We need the plate that closes the front of a desktop router's base; 400 a year. Measure y from the machine's middle, to the right as seen from the front, and z from the bench.

Two hollow rails end on its inner face, y ±111 to ±169, z 5 to 86. Each has two M6 threads at y ±133, z 13 and 70, with a hollow dowel round each, 8 across and 3 proud; their 57 spacing scatters a little. A lead screw ends in a 5 x 16 x 5 bearing at y ±133, z 41.5, and can push forward with 215 N. The screw's tip must not touch the plate.

The bed's top is at z 54, and an A4 sheet must be able to lie out over the front. The tool clamp sweeps past at z 89. A stop button with a 16 mm barrel and a 29 mm head goes at y 90, z 29. Dust and knocks are normal.

The plate must place two rails and two screws together, so all its seats are milled from the inner face in one setting. I use 8 mm 6061, powder coated with the seats masked.

The outline stands 1.5 proud of the rails at the sides and top and rises to z 87.5, which leaves 1.5 under the tool clamp. Between its two ears it drops to z 54, level with the bed. The ears are 219 apart, or 212 between their root fillets, so a 210 sheet lies flat.

The lower dowel of each pair has a round seat of 8.03. The upper has a slot 1 mm longer, which takes up scatter in the spacing. The screw holes are 7.

Each bearing is pressed 5 deep, with a 13.5 relief 1 mm deeper for the screw's tip. The 3 mm behind the outer ring sees 215/(π x 16 x 3) = 1.4 MPa in shear. The button's hole is 16.2.

The part in CadQuery (millimetres):

```python
"""Front plate. X is the machine's y and Y its z; the inner face is at Z = 0, and +Z looks forward."""

import cadquery as cq

PLATE = 8
STAND = 10  # from the face of a gantry upright, which runs along each rail, in to the lead screw
PORT = 28.5  # lead screw to each of the rail's M6 threads
DOWEL, DOWEL_PROUD = (6.3, 8, 8), 3  # a hollow dowel round each M6 screw sets the plate to the rail: bore, outside, length
DOWEL_SLOT = 1  # the second seat of each pair is so much longer toward the first, and only sets the angle
SCREW_BEARING = (5, 16, 5)
PRESS = 0.01  # of a bearing in its N7 seat
SEAT_FIT, SPIGOT_ROOM = 0.03, 0.3  # play round a dowel, and under its end
SCREW_SEAT_D = SCREW_BEARING[1] - PRESS
LEAD_IN = 0.4
CLEAR = {3: 3.4, 4: 4.5, 5: 5.5, 6: 7}  # ISO 273; coarse for M6, which follows its dowel along the slot
FOOT_H = 5
RAIL_TOP = 86
RAIL_IN = 111
RAIL_OUT = 169
BED_TOP = 54
SPAN = 286  # between the gantry's uprights
Y_SCREW_Y, Y_SCREW_Z = SPAN / 2 - STAND, 41.5
END_MARGIN, EAR_R_OUT, EAR_R_IN, EAR_ROOT = 1.5, 11.5, 16.5, 3.5
END_THROUGH_D = 13.5
STOP_AT = (90, 29)
STOP_HOLE = 16.2
PORTS = ((0, PORT), (0, -PORT))
LOWER_FIRST = PORTS[::-1]
Y_SCREWS = ((-Y_SCREW_Y, Y_SCREW_Z), (Y_SCREW_Y, Y_SCREW_Z))
END_SCREWS = [(y, z + h) for y, z in Y_SCREWS for _, h in LOWER_FIRST]


def holes(points, d, depth):
    """Cutters for flat-bottomed holes, from the inner face up."""
    return cq.Workplane("XY").pushPoints(points).circle(d / 2).extrude(depth)


def dowel_slots(points):
    """Cutters for each pair's second seat; the first lies along Y."""
    width = DOWEL[1] + SEAT_FIT
    return (
        cq.Workplane("XY")
        .pushPoints(points)
        .slot2D(DOWEL_SLOT + width, width, 90)
        .extrude(DOWEL_PROUD + SPIGOT_ROOM)
    )


def end_blank():
    """The plate's outline, with its corners (x, y, radius) rounded."""
    outer, inner, ear = RAIL_OUT + END_MARGIN, RAIL_IN - END_MARGIN, RAIL_TOP + END_MARGIN
    half = [(outer, FOOT_H, 2), (outer, ear, EAR_R_OUT), (inner, ear, EAR_R_IN), (inner, BED_TOP, EAR_ROOT)]
    corners = half + [(-x, y, r) for x, y, r in half[::-1]]
    blank = cq.Workplane("XY").polyline([c[:2] for c in corners]).close().extrude(PLATE)
    for x, y, radius in corners:
        blank = blank.edges(cq.selectors.NearestToPointSelector((x, y, PLATE / 2))).fillet(radius)
    return blank


# A round seat and a slot for each profile's pair of dowels, and the bearing seats
plate = (
    end_blank()
    .cut(holes(END_SCREWS[::2], DOWEL[1] + SEAT_FIT, DOWEL_PROUD + SPIGOT_ROOM))
    .cut(dowel_slots(END_SCREWS[1::2]))
    .cut(holes(Y_SCREWS, SCREW_SEAT_D, SCREW_BEARING[2]))
)

# 45 degree lead-in round every seat
seat_rims = [edge for wire in plate.faces("<Z").val().innerWires() for edge in wire.Edges()]
plate = plate.newObject(seat_rims).chamfer(LEAD_IN)

plate = (
    plate.cut(holes(Y_SCREWS, END_THROUGH_D, SCREW_BEARING[2] + 1))
    .cut(holes(END_SCREWS, CLEAR[6], PLATE))
    .cut(holes([STOP_AT], STOP_HOLE, PLATE))
)

result = plate
```
